This is the cutting head of a toenail clipper: two jaws that open by themselves and close when squeezed. Take the post's axis as datum, with z = 0 at the face that bears on the handle above and the edges towards −y.

A 6.75 mm post passes through both jaws, and its 10 mm foot lifts the lower one, with 270 N in normal use and 540 N at worst. The post's length will be cut to suit you. The plastic handle's nose ends at y = −7 and its sides, when the head is set across, 8.5 mm from the axis; the edges must stand clear of both. Its flat underside has eight hollows, 1.7 mm across and 0.25 mm deep, on a 5.15 mm radius, the first pair 22.5° either side of −y. The head must click into them and turn fully inside a 27 mm radius.

It cuts nails 1.5 mm thick with an edge at least 12 mm wide, 10,000 times, in damp bathrooms. Our dies bend on straight lines only. We need 200,000 a year.

One strip of stainless 420, 1.2 mm thick and 14 mm wide, folded into a U, gives both jaws and their spring. It is stamped and folded soft, then hardened, ground at the edges and passivated.

On the post the legs stand 4° apart, which opens the edges by about 2.1 mm. A head with 4° when free would not press on the handle at rest, and its pips would not click. So the fold is made 2° wider, at 6°, and the post is cut to hold the legs at 4°. The program draws the head free, as it is folded and ground. A 6.5 mm window in each leg runs into the fold and leaves two 3.75 mm straps, about half the full strip's stiffness, so the spring takes less of the squeeze. The fold's corners reach 24.4 mm from the axis.

The lips are bent 60° on a straight line, and a 30 mm radius is ground into them, so the edge is concave by 0.83 mm. The lower edge stands 0.1 mm back and lands on the upper bevel instead of apex on apex. The post holes are 7 mm wide, and the lower one is 0.3 mm longer because that leg swings. Two pips, 0.2 mm high, fit the hollows. Shallow beads run along both legs.

The part in CadQuery (millimetres):

```python
"""Cutter."""

from math import cos, hypot, pi, radians, sin, sqrt, tan
import cadquery as cq

STRIP, CUTTER_W, BEND_R, K_FACTOR = 1.2, 14, 1.8, 0.43
FOLD_R, FOLD_Y = 3.2, 20.2  # outside of the fold; shut, the legs are parallel and the edges meet in the middle
OPEN = 6  # degrees between the legs when free; the post holds them at 4, so that the spring presses on the handle
LIP_ANGLE = 60  # the lips are bent steeply on a straight line, not on a curve
EDGE_Y, EDGE_R = -9.4, 30  # the edge is as concave as a straight lip can be ground
EDGE_OFFSET = 0.1  # the lower edge stands back and passes inside the upper one
BEVEL_BACK, BEVEL_STOCK = 1.65, 0.2  # hollow inner bevel, with its axis so far behind the free edges, and its stock in their middle, where the upper one comes out at 43 degrees and the lower at 47
BEAD_Y, BEAD_X = (-3.8, 10.5), 5.25  # the legs' rims are sunk as beads, just inside the edges
BEAD_W, BEAD_H = 1.2, 0.3
WINDOW_W, WINDOW_Y = 6.5, 16  # each leg has a slot, with its round end centred here, that runs on into the fold
HOLE_D, HOLE_RUN = 7, 0.3  # the lower hole is a slot, since that leg swings
CLICKS, CLICK_R, PIP_D, PIP_H = 8, 5.15, 1.2, 0.2  # swivel detent; its pips stand over the rim of the post's foot, where the spring presses
NEUTRAL_R = FOLD_R - STRIP + K_FACTOR * STRIP
LIP_Y = EDGE_Y + BEVEL_STOCK / sin(radians(LIP_ANGLE)) + (FOLD_R - STRIP) / tan(radians(LIP_ANGLE)) + BEND_R * tan(radians(LIP_ANGLE / 2))  # start of the lip's bend
LIP_L = (FOLD_R - STRIP - BEND_R * (1 - cos(radians(LIP_ANGLE)))) / sin(radians(LIP_ANGLE))  # from that bend to the level of the edge
PIPS = [(side * CLICK_R * sin(pi / CLICKS), -CLICK_R * cos(pi / CLICKS)) for side in (-1, 1)]
FOLD = (0, FOLD_Y, -FOLD_R)  # on the fold's axis, which runs along x
JAW_L = FOLD_Y - EDGE_Y
HALF_GAP = JAW_L * sin(radians(OPEN / 2))
MOUTH = cq.Location(FOLD, (1, 0, 0), OPEN / 2) * cq.Location((0, -JAW_L * cos(radians(OPEN / 2)), 0))  # midway between the edges; the jaws are ground alike about it
BEVEL_AXIS = MOUTH * cq.Location((0, BEVEL_BACK, 0))
BEVEL = [(x, hypot(BEVEL_BACK + EDGE_R - sqrt(EDGE_R**2 - x**2), HALF_GAP)) for x in (k * (CUTTER_W + 1) / 16 for k in range(-8, 9))]  # x, radius


def on_arc(centre, radius, angle):
    """The point of an arc at an angle in degrees."""
    return (centre[0] + radius * cos(radians(angle)), centre[1] + radius * sin(radians(angle)))


def half_cutter(hole_run):
    """One jaw before grinding, from the middle of the fold to the lip."""
    fold, bend = (FOLD_Y, -FOLD_R), (LIP_Y, -STRIP - BEND_R)
    jaw = (
        cq.Workplane("YZ")
        .moveTo(*on_arc(fold, FOLD_R, OPEN / 2))
        .threePointArc(on_arc(fold, FOLD_R, 45), (FOLD_Y, 0))
        .lineTo(LIP_Y, 0)
        .threePointArc(on_arc(bend, BEND_R + STRIP, 90 + LIP_ANGLE / 2), on_arc(bend, BEND_R + STRIP, 90 + LIP_ANGLE))
        .polarLine(LIP_L + STRIP / 2, 180 + LIP_ANGLE)
        .polarLine(STRIP, 270 + LIP_ANGLE)
        .polarLine(LIP_L + STRIP / 2, LIP_ANGLE)
        .threePointArc(on_arc(bend, BEND_R, 90 + LIP_ANGLE / 2), (LIP_Y, -STRIP))
        .lineTo(FOLD_Y, -STRIP)
        .threePointArc(on_arc(fold, FOLD_R - STRIP, 45), on_arc(fold, FOLD_R - STRIP, OPEN / 2))
        .close()
        .extrude(CUTTER_W / 2, both=True)
    )
    # Beads
    beads = (
        cq.Workplane("YX", origin=(0, sum(BEAD_Y) / 2, 0))
        .rarray(1, 2 * BEAD_X, 1, 2)
        .slot2D(BEAD_Y[1] - BEAD_Y[0] + 2 * BEAD_H, BEAD_W + 2 * BEAD_H)
        .extrude(BEAD_H, taper=45)
    )
    jaw = jaw.union(beads.translate((0, 0, -STRIP))).cut(beads)
    # Post hole and window
    hole = cq.Workplane("XY").center(0, -hole_run / 2)
    hole = hole.slot2D(hole_run + HOLE_D, HOLE_D, 90) if hole_run else hole.circle(HOLE_D / 2)
    window = (
        cq.Workplane("XY")
        .moveTo(WINDOW_W / 2, FOLD_Y)
        .lineTo(WINDOW_W / 2, WINDOW_Y)
        .threePointArc((0, WINDOW_Y - WINDOW_W / 2), (-WINDOW_W / 2, WINDOW_Y))
        .lineTo(-WINDOW_W / 2, FOLD_Y)
        .close()
        .extrude(-STRIP)
    )
    jaw = jaw.cut(hole.extrude(-STRIP)).cut(window)
    # The window's other round end wraps into the fold
    rim = [(WINDOW_W / 2 * cos(k * pi / 12), WINDOW_W / 2 * sin(k * pi / 12) / NEUTRAL_R) for k in range(13)]
    sections = [
        cq.Workplane(cq.Plane(FOLD, (1, 0, 0), (0, 1, 1)))
        .workplane(offset=depth)
        .spline([(x, depth * tan(turn - pi / 4)) for x, turn in rim])
        .close()
        .val()
        for depth in (FOLD_R / 3, FOLD_R + 0.1)
    ]
    return jaw.cut(cq.Workplane(obj=cq.Solid.makeLoft(sections)))


upper, lower = half_cutter(0), half_cutter(HOLE_RUN)
cutter = upper.union(lower.mirror("XY", (0, 0, -FOLD_R)).rotate(FOLD, (1, FOLD_Y, -FOLD_R), OPEN))

# Inner bevels and upright faces, which meet in the edges
bevel = (
    cq.Workplane(cq.Plane(BEVEL_AXIS))
    .spline(BEVEL)
    .lineTo(BEVEL[-1][0], 0)
    .lineTo(BEVEL[0][0], 0)
    .close()
    .revolve(360, (0, 0, 0), (1, 0, 0))
)
cutter = cutter.cut(bevel)
for radius, height in ((EDGE_R, 2 * FOLD_R), (EDGE_R + EDGE_OFFSET, -2 * FOLD_R)):
    cutter = cutter.cut(cq.Workplane(cq.Plane(MOUTH)).center(0, -EDGE_R).circle(radius).extrude(height))

# Two embossed pips click into the body
pips = cq.Workplane("XY").pushPoints(PIPS).circle(PIP_D / 2 + PIP_H).extrude(PIP_H, taper=45)
cutter = cutter.union(pips).cut(pips.translate((0, 0, -STRIP)))

result = cutter
```
